- The innermost rib of a detachable wing, which meets the body face to face. Each aircraft has two, so four a year.
- Datum: y aft from the nose, z up from the body's axis, in mm. The rib fills 240 to 244 from the centreline.
- The wing's outside there: leading edge at y = 416, chord 507, thickness 74, under a 0.8 skin.
- Through it pass a joiner sleeve of 27 diameter at (720, 2), an 8 mm pin at (830, 1), and an M6 bolt at (600, 4) whose nut has a 19 mm flange on the wing's side.
- A cable plug, 39 x 15, is drawn through near (766, 2).
- The joiner takes the bending. The pin stops the wing from turning on it, against 18 N m in a hard landing.
- Used outdoors, dry.

The sleeve and the pin must keep their distance exactly, or the two wings will sit at different angles. Laser cutting gives outline and holes in one go, from 4 mm birch plywood.

The outline lies 0.95 under the wing's surface, for the skin and a 0.15 bond line. It follows the smaller of the two faces' sections, so neither edge pushes the skin out.

The sleeve's hole is 27.2 and the pin's 8.2, enough to glue both in line. The pin stands 110 mm behind the joiner: 18 N m / 0.11 m = 164 N, or 164 / (8 × 4) = 5 MPa on the wood.

The plug's window is 44 x 18 with rounded corners. Two lightening slots, 128 x 46 and 74 x 42, take out the idle middle of the deep section. Between them a 40 mm post carries the bolt, and its nut's flange has 10 mm of wood on each side.

CAD program (build123d, mm):

```python
"""Root rib, drawn flat: x is the brief's y, and y is the brief's z. The thickness is centred on z = 0, which lies 242 from the centreline."""

import math
from functools import cache
from build123d import *

tan = lambda degrees: math.tan(math.radians(degrees))
CUT = Mode.SUBTRACT
PLY = 4
GLUE, PLAY = 0.15, 0.2  # bond line; play of tabs, tubes and pins in plywood and prints
ROOT_X, ROOT_LE, ROOT_CHORD, ROOT_THICK = 240, 416, 507, 74
KINK_X, KINK_LE, CHORD, THICK = 413, 625, 380, 46
SWEEP = 30
REFLEX = 0.085
EDGE = 1.5
SKIN = 0.8
JOINER_AT = (720, 2)
SLEEVE = (27, 25.2)
PIN_AT = (JOINER_AT[0] + 110, 1)
PIN = (8, 110)
WING_BOLT_AT, PLUG_WINDOW_AT, PLUG_WINDOW = (600, 4), (766, 2), (44, 18)


def foil_point(u, side, inset, le, chord, thick, sweep):
    """(y, z) on a reflexed four-digit section at u squared of its chord; side is 1 above and -1 below."""

    def outline(u):
        s = u * u
        half = 5 * thick * (0.2969 * u - 0.126 * s - 0.3516 * s**2 + 0.2843 * s**3 - 0.1036 * s**4) + EDGE * s
        return Vector(le + (chord - EDGE) * s, REFLEX * chord * s * (1 - s) * (0.85 - s) + side * half)

    run = (outline(u + 1e-5) - outline(u - 1e-5)).normalized()
    point = outline(u) + Vector(run.Y, -run.X) * side * inset * math.hypot(1, tan(sweep) * run.Y)
    return point.X, point.Y


@cache
def wing_point(x, u, side, inset):
    """(y, z) on the wing's skin at the span x."""
    y, z = foil_point(u, side, inset, KINK_LE, CHORD, THICK, 38)
    if x >= KINK_X:
        return y + (x - KINK_X) * tan(SWEEP), z
    y0, z0 = foil_point(u, side, inset, ROOT_LE, ROOT_CHORD, ROOT_THICK, 50)
    share = (KINK_X - x) / (KINK_X - ROOT_X)
    return y + share * (y0 - y), z + share * (z0 - z)


def wing_z(x, y, side, inset=0):
    """The height of the wing's skin over a point of its plan."""
    low, high = 0.0, 1.0
    for _ in range(18):
        u = (low + high) / 2
        low, high = (u, high) if wing_point(x, u, side, inset)[0] < y else (low, u)
    return wing_point(x, u, side, inset)[1]


def rib_blank(x, thick, end=None, skin=SKIN, slide=0):
    """The largest flat rib that fits under the skins at x; slide is room for an upper skin that moves aft, and is 0 here, where both are glued."""
    faces, inset = (x - thick / 2, x + thick / 2), skin + GLUE
    start = wing_point(faces[1], 0, 1, inset)[0] + slide + 1
    end = end or wing_point(faces[0], 0.97, 1, inset)[0]
    ys = [start + (end - start) * (k / 24 + 0.03) ** 2 / 1.03**2 for k in range(25)]
    top = [(y, min(wing_z(f, y - d, 1, inset) for f in faces for d in {0, slide})) for y in ys]
    bottom = [(y, max(wing_z(f, y, -1, inset) for f in faces)) for y in ys]
    with BuildSketch() as s:
        with BuildLine():
            Spline(*top)
            Spline(*bottom)
            Line(top[0], bottom[0])
            Line(top[-1], bottom[-1])
        make_face()
    return s.sketch


def rib_holes(*holes):
    """Cuts round holes, each ((y, z), diameter), from the sketch in hand."""
    for at, d in holes:
        with Locations(at):
            Circle(d / 2, mode=CUT)


def rib_windows(*windows):
    """Cuts lightening slots, each (y, z, length, height), from the sketch in hand."""
    for y, z, length, height in windows:
        with Locations((y, z)):
            SlotOverall(length, height, mode=CUT)


SLEEVE_HOLE, PIN_HOLE = (JOINER_AT, SLEEVE[0] + PLAY), (PIN_AT, PIN[0] + PLAY)
ROOT_RIB_X = ROOT_X + PLY / 2

with BuildPart() as p:
    with BuildSketch():
        add(rib_blank(ROOT_RIB_X, PLY))
        rib_holes(SLEEVE_HOLE, PIN_HOLE, (WING_BOLT_AT, 6.6))
        rib_windows((516, 4, 128, 46), (657, 4, 74, 42))
        with Locations(PLUG_WINDOW_AT):
            RectangleRounded(*PLUG_WINDOW, 3, mode=CUT)
    extrude(amount=PLY / 2, both=True)

result = p.part
```
